Two parallel I-beams form the base of a welding positioner, and two identical members tie them together. Four square posts that carry the machine stand beside the beams, partly on these members.

Requirements, measured from the midplane between the beams:

- Beam webs: inner faces at ±561 mm. Flange edges: ±497.5 mm. The beams are 270 mm high with 10 mm flanges.
- Posts: 100 mm square, centred at ±460 mm, feet level with the beams' top.
- Along the beams, the post centres lie 115 mm from the outer face of one member and 75 mm from that of the other. One design must serve both.
- A post brings up to 163 kN, 105 mm inside the beam's web, and so twists the beam. Gussets under the post join member and web.
- All joints are welded. Yearly need: 40.

Each post stands beside its beam's web, so this member must do two jobs: give the post a seat and stop the beam from twisting. A channel lying on its side does both. It is laser-cut from 10 mm S235 and folded, 270 mm high to match the beams and 995 mm long to fit between their flanges.

The legs are 170 mm deep. The farther post ends 115 + 50 = 165 mm from the outer face, so the leg reaches under its full depth. The nearer one starts at 25 mm, just where the outside of the bend ends.

The twist is 163 × 0.105 = 17 kN m. With a section modulus of about 520 cm³ that gives 33 MPa, so mild steel is enough.

The channel's web runs on as a 200 mm wide tab at each end, 1,122 mm overall, and reaches the beam webs between the flanges. The tab is narrower than the flat between the bends, so it stays clear of them.

The part in CadQuery (millimetres):

```python
"""Cross member. A channel, whose web reaches in between the beams' flanges.

It is drawn lying on its web: x is the height, from mid-height, y runs along the member from the midplane between the beams, and z is the depth from the outer face.
"""

import cadquery as cq

BEND_RATIO = 1.5  # inside radius of a bend, in thicknesses
BEAM_X, BEAM_W, BEAM_H, FLANGE_T, WEB_T = 565, 135, 270, 10, 8
CROSS_W = 170
CROSS_TAB = 200
CROSS_L = 2 * BEAM_X - BEAM_W
UP = (True, True, False)

inside = (
    cq.Workplane("XY", origin=(0, 0, FLANGE_T))
    .box(BEAM_H - 2 * FLANGE_T, CROSS_L, CROSS_W - FLANGE_T, centered=UP)
    .edges("|Y and <Z")
    .fillet(BEND_RATIO * FLANGE_T)
)

member = (
    cq.Workplane("XY")
    .box(BEAM_H, CROSS_L, CROSS_W, centered=UP)
    .edges("|Y and <Z")
    .fillet((BEND_RATIO + 1) * FLANGE_T)
    .cut(inside)
    .union(cq.Workplane("XY").box(CROSS_TAB, 2 * BEAM_X - WEB_T, FLANGE_T, centered=UP))
)

result = member
```
